This small shaft carries the flywheel of a toy's motor. Distances in mm along it from the toy's centre plane.

- Bearings: plain plastic holes of 2.15 mm, from -8.4 to -1.7 and from 5.6 to 8.4.
- A 12-tooth plastic pinion, 3.7 wide, with its left face at -1.5.
- A steel disc, 31 across and 2 thick, with its left face at 3.2. It must run true.
- Both bores will be made to suit the shaft, and both parts are pushed on with a hand press.
- About 6,700 rpm at a brisk push; up to 11 N mm between pinion and disc.
- The shaft must not stick out of the box, which is 16.8 wide.
- Number needed: 100,000 a year.

Two parts have to be pressed on without spoiling the journals or sitting crooked. The shaft is cold-heading steel, cut from 2.4 mm wire, 16 mm long.

Both journals are reduced to 2 mm, so the bores of pinion and disc pass over them freely and meet metal only at their own 2.4 mm seats. The seats are knurled, because 11 N mm must pass through a thin disc and a small plastic bore.

Between the seats a collar is upset to 4 mm, 1 mm thick, from 2.2 to 3.2. Pinion and disc go on from opposite ends and stop against it. That sets their places without a gauge. It also squares the disc, which a seat only 2 mm long could not do alone.

The journal ends are chamfered to enter the box easily.

The shaft is shorter than the box is wide, because it can slide about 0.2 mm either way before the pinion, or the taper beside the disc's seat, meets a bearing. At the full 16.8 mm, an end would then stand out by that much. So each end stops 0.4 mm inside the box's face, at 8 mm from the centre plane, and is still about 0.2 mm inside when the shaft has slid toward it.

CAD program (CadQuery, mm):

```python
"""Flywheel shaft. Pinion and disc go on from either end, clear of the journals, and stop square against the collar."""

import cadquery as cq

SHAFT_D = 2
DISC_T = 2
CASE_HALF = 8.4
SHAFT_HALF = CASE_HALF - 0.4  # the shaft slides about 0.2 either way, and its ends must stay inside the box
PINION_X = -1.5
PINION_FACE = 3.7
FLY_SEAT_D = 2.4
COLLAR_D = 4
COLLAR_T = 1
DISC_X = PINION_X + PINION_FACE + COLLAR_T
SHAFT_END = [(SHAFT_D - 0.4, SHAFT_HALF), (SHAFT_D, SHAFT_HALF - 0.2)]
FLY_SEATS = [(SHAFT_D, DISC_X + DISC_T + 0.3), (FLY_SEAT_D, DISC_X + DISC_T), (FLY_SEAT_D, DISC_X), (COLLAR_D, DISC_X),
             (COLLAR_D, DISC_X - COLLAR_T), (FLY_SEAT_D, DISC_X - COLLAR_T), (FLY_SEAT_D, PINION_X + 0.3), (SHAFT_D, PINION_X)]


def rod_section(end, middle=()):
    """The section (r, z) of a rod with two like ends."""
    corners = [(0, end[0][1]), *end, *middle, *[(d, -z) for d, z in end[::-1]], (0, -end[0][1])]
    return [(d / 2, z) for d, z in corners]


# the seats of pinion and disc are knurled, and drawn smooth
result = (
    cq.Workplane("XZ")
    .polyline(rod_section(SHAFT_END, FLY_SEATS))
    .close()
    .revolve(360, (0, 0, 0), (0, 1, 0))
)
```
